Inside a drone's thin plastic body, one piece has to join the two landing-leg mounts across the body and carry the flight computer. Heights are from the seam between the upper and lower skins. The inner walls stand 51.6 mm either side of the centre at the seam, 51.2 mm at 8 mm below it and 46.2 mm at 24.5 mm below; the floor is 34.6 mm down. Each leg mount has four M3 screws through the wall, 14.5 mm fore and aft of the middle, at 8 and 24.5 mm below the seam. A landing puts 49 N up on one leg, 150 mm from the centre. The computer's mounts take M3 threads on a 30.5 mm square, 1 mm above the seam. Motor leads and a blower pass beneath, within 35 mm of the centre. The piece touches both skins and should guide the upper one into place. Yearly need: 120.

The landing load makes 49 x (150 - 51) = 4.9 N m at the wall, so the screws need solid material behind them and a tie to the far side. An arch gives both and leaves the floor open. Alone it would be too weak: 4900 / (38 x 3.5² / 6) = 63 MPa of bending in the deck, where printed ASA bears about 40. The lower skin has to close it. Deck and floor lie 34 mm apart, so they share the moment as a push and a pull of 4.9 / 0.034 = about 145 N, a few MPa in either. The glue between side walls and lower skin therefore carries the landing, and must be sound right down to the walls' feet.

It is printed in ASA, standing on its end face, so the layers lie in the plane of the arch and the bending doesn't pull them apart. The section is constant over its 38 mm length and needs no support.

The side walls follow the skins, to which they are glued, and are about 11.5 mm thick at the upper screws and 6.5 mm at the lower. Their inner faces are flat and 79 mm apart, so that a nut plate can lie there and clear the leads. The deck is 3.5 mm thick, with two 6 mm deep ribs under the computer's mounts for 4 mm threaded inserts. A lip rises 5 mm above the seam to guide the upper skin.

The part in FreeCAD (millimetres):

```python
"""Centre frame. Ties the two leg brackets together across the body and carries the flight board."""

import math
import FreeCAD as App
import Part
from FreeCAD import Vector

SEAM_Z = 216
BELLY_Z, UNDER_Z = 180, 207
FLANK = 53
BELLY = [(44, BELLY_Z, 10), (52.5, UNDER_Z, 22)]  # corners of the front view: x, z, radius
EDGE_R = 5.5  # lower skin
DRAFT, SKIN_SHEET, THINNING = 3, 1.6, 0.12  # drawn over raised tools, so that the inner faces are the exact ones; the seats outside are skimmed
WALL, BOND = SKIN_SHEET * (1 - THINNING), 0.19  # BOND: the glue line
M3_CLEAR = 3.4
FRAME_L = 38
FRAME_IN = 39.5
DECK_Z = 217
DECK_T = 3.5
FRAME_LAP = 5
STACK = 30.5  # the usual square of M3 holes in flight boards
STACK_HOLES = [(x * STACK / 2, y * STACK / 2) for x in (-1, 1) for y in (-1, 1)]
INSERT_L = 4
BRACKET_SCREWS = [(y, z) for z in (208, 191.5) for y in (-14.5, 14.5)]


def at(x, z):
    """A point of the front view, on the frame's front face."""
    return Vector(x, -FRAME_L / 2, z)


def wall_x(z, gap):
    """The skin's drafted inner face at a height from the seam, less a gap."""
    lean = math.radians(DRAFT)
    return FLANK - WALL - abs(z) * math.tan(lean) - gap / math.cos(lean)


def arc(centre, start, end):
    middle = (start - centre) + (end - centre)
    middle.normalize()
    return Part.Arc(start, centre + middle * (start - centre).Length, end).toShape()


def belly_edges():
    """The frame's lower edge, from the flank's wall to the inside of the leg."""
    inset, lean = WALL + BOND, math.radians(DRAFT)
    (x0, z0, r0), (x1, z1, r1) = [(x, z - SEAM_Z, r) for x, z, r in BELLY]
    slope = math.atan2(z1 - z0, x1 - x0)
    reach = math.tan(slope / 2)
    normal = Vector(math.sin(slope), 0, -math.cos(slope))
    belly_c = at(x0 - r0 * reach, z0 + r0)
    flare_c = at(x1 + r1 * reach, z1 - r1)

    # the rounded edge touches both the drafted wall and the flare
    top = at(wall_x(0, EDGE_R - WALL), 0)
    down = Vector(-math.sin(lean), 0, -math.cos(lean))
    w = top - flare_c
    along = w.dot(down)
    edge_c = top + down * (-along - math.sqrt(along**2 - w.dot(w) + (r1 + EDGE_R) ** 2))

    edge_start = edge_c + Vector(math.cos(lean), 0, -math.sin(lean)) * (EDGE_R - inset)
    edge_end = edge_c + (flare_c - edge_c) * ((EDGE_R - inset) / (r1 + EDGE_R))
    flare_end = flare_c - normal * (r1 + inset)
    belly_start = belly_c + normal * (r0 - inset)
    foot = at(FRAME_IN, belly_c.z - math.sqrt((r0 - inset) ** 2 - (FRAME_IN - belly_c.x) ** 2))
    edges = [
        arc(edge_c, edge_start, edge_end),
        arc(flare_c, edge_end, flare_end),
        Part.LineSegment(flare_end, belly_start).toShape(),
        arc(belly_c, belly_start, foot),
    ]
    return edge_start, foot, edges


deck = DECK_Z - SEAM_Z
under = deck - DECK_T
boss_z = deck - INSERT_L - 2
rim = FLANK - WALL - 2
edge_start, foot, lower = belly_edges()

outline = Part.makePolygon([
    foot,
    at(FRAME_IN, under),
    at(STACK / 2 + 4, under),
    at(STACK / 2 + 4, boss_z),
    at(STACK / 2 - 4, boss_z),
    at(STACK / 2 - 4, under),
    at(0, under),
    at(0, deck),
    at(rim, deck),
    at(rim, FRAME_LAP),
    at(wall_x(FRAME_LAP, BOND / 2), FRAME_LAP),  # the lap lies closer, to guide the upper skin
    at(wall_x(BOND / 2, BOND / 2), BOND / 2),
    at(wall_x(BOND / 2, BOND), BOND / 2),
    at(wall_x(0, BOND), 0),
    edge_start,
])
half = Part.Face(Part.Wire(outline.Edges + lower)).extrude(Vector(0, FRAME_L, 0))
frame = half.fuse(half.mirror(Vector(0, 0, 0), Vector(1, 0, 0))).removeSplitter()

holes = []
for x, y in STACK_HOLES:
    holes.append(Part.makeCylinder(2, INSERT_L, Vector(x, y, deck), Vector(0, 0, -1)))
    holes.append(Part.makeCylinder(M3_CLEAR / 2, 10, Vector(x, y, deck), Vector(0, 0, -1)))
for y, z in BRACKET_SCREWS:
    holes.append(Part.makeCylinder(M3_CLEAR / 2, 2 * FLANK, Vector(-FLANK, y, z - SEAM_Z), Vector(1, 0, 0)))
for hole in holes:
    frame = frame.cut(hole)

result = frame
Part.show(result)
```
